At the top of a toy robot's linkage, two links turn on a pivot that is fixed in the arm between them. This part is the pivot.
- Stack, from the robot's side outward: link, spacer disc, arm, link, each 2 mm board with about 0.15 mm of air on each side.
- Holes: 8.8 mm in links and disc, which must turn freely; 8.2 mm in the arm, which must hold the part.
- A snap pin closes the outer end: head 13.6 mm, hollow, with a rim 9.4 mm inside and 11.8 mm outside at its foot, shank 6 × 2.4 mm, neck 4.6 × 1.6 mm, barb 5.4 mm. It must not clamp the links.
- Pull from the links: about 5 N with the motor stalled, briefly more near the ends of the swing.
- It is pushed in by a child from the robot's side.
- Yearly need: 100,000.

Four layers and five gaps add up to 8.75 mm, which is the length of the spigot. At 8.5 mm across it turns freely in the links and is squeezed by 0.3 mm in the arm. A flange 12 mm across and 1.5 mm thick stops the inner link and gives the thumb something to push.

The outer end has a 6.1 mm seat, 2.4 mm deep. The pin's shank bottoms there, and that alone stops the pin: the rim of its hollow head is 9.4 mm inside and clears the spigot. The rim comes to rest level with the spigot's end, so the links keep their play. Behind the seat is a 1.5 mm ledge with a 4.7 mm hole for the barb to catch on, and a 6 mm bore, open at the flange, gives the barb room.

It is moulded in ABS, with walls of about 1.2 mm round the bores. The mould parts at the back of the flange, and two core pins meet under the ledge, so no slide is needed.

CAD program (CadQuery, mm):

```python
"""Link sleeve. Its flange lies under Z = 0, behind the inner link."""

from math import radians, tan
import cadquery as cq

BOARD = 2
WALL = 1.5  # of the mouldings
DRAFT, RIB_DRAFT, BOSS_DRAFT = 1, 0.55, 0.7  # degrees
LEAD_IN = 0.3
LAYER_GAP = 0.15  # on each side of a layer of board on its spigot
END_PLAY = 0.4
STACK = 4 * BOARD + 5 * LAYER_GAP  # link, disc, arm and link
PIN_L = BOARD + END_PLAY
PIN_SEAT_D = 6.1
SOCKET_D = 4.7
BARB_ROOM = 6
PIVOT_D = 8.5
THRUST_D = 12


def turned(points):
    """A solid of revolution about Z from its section (radius, z)."""
    return cq.Workplane("XZ").polyline(points).close().revolve(360, (0, 0, 0), (0, 1, 0))


def peg(diameter, start, end, draft=BOSS_DRAFT):
    """A boss or a core pin along Z that has this diameter at start and thins toward end."""
    tip = diameter / 2 - abs(end - start) * tan(radians(draft))
    return turned([(0, start), (diameter / 2, start), (tip, end), (0, end)])


def pin_seat():
    """The stepped hole that takes a pin in the end of a spigot, from Z = 0: the shank's seat, and the wall that the barb snaps behind."""
    seat, r, through = PIN_SEAT_D / 2, SOCKET_D / 2, -PIN_L - WALL - 0.3
    return turned([(0, 0), (seat + LEAD_IN, 0), (seat, -LEAD_IN), (seat - 0.02, -PIN_L), (r + 0.2, -PIN_L), (r, -PIN_L - 0.2), (r, through), (0, through)])


def spigot():
    """It stands on Z = 0 and carries four layers of board, which the pin in its end keeps on and can't clamp."""
    r, taper = PIVOT_D / 2, STACK / 2 * tan(radians(RIB_DRAFT))
    return turned([(0, 0), (r + taper, 0), (r - taper, STACK - LEAD_IN), (r - taper - LEAD_IN, STACK), (0, STACK)])


def spigot_bore():
    """The pin's seat in a spigot, and the room for its barb, which is open through the flange behind."""
    return pin_seat().translate((0, 0, STACK)).union(peg(BARB_ROOM, -WALL, STACK - PIN_L - WALL))


result = peg(THRUST_D, -WALL, 0, DRAFT).union(spigot()).cut(spigot_bore())
```
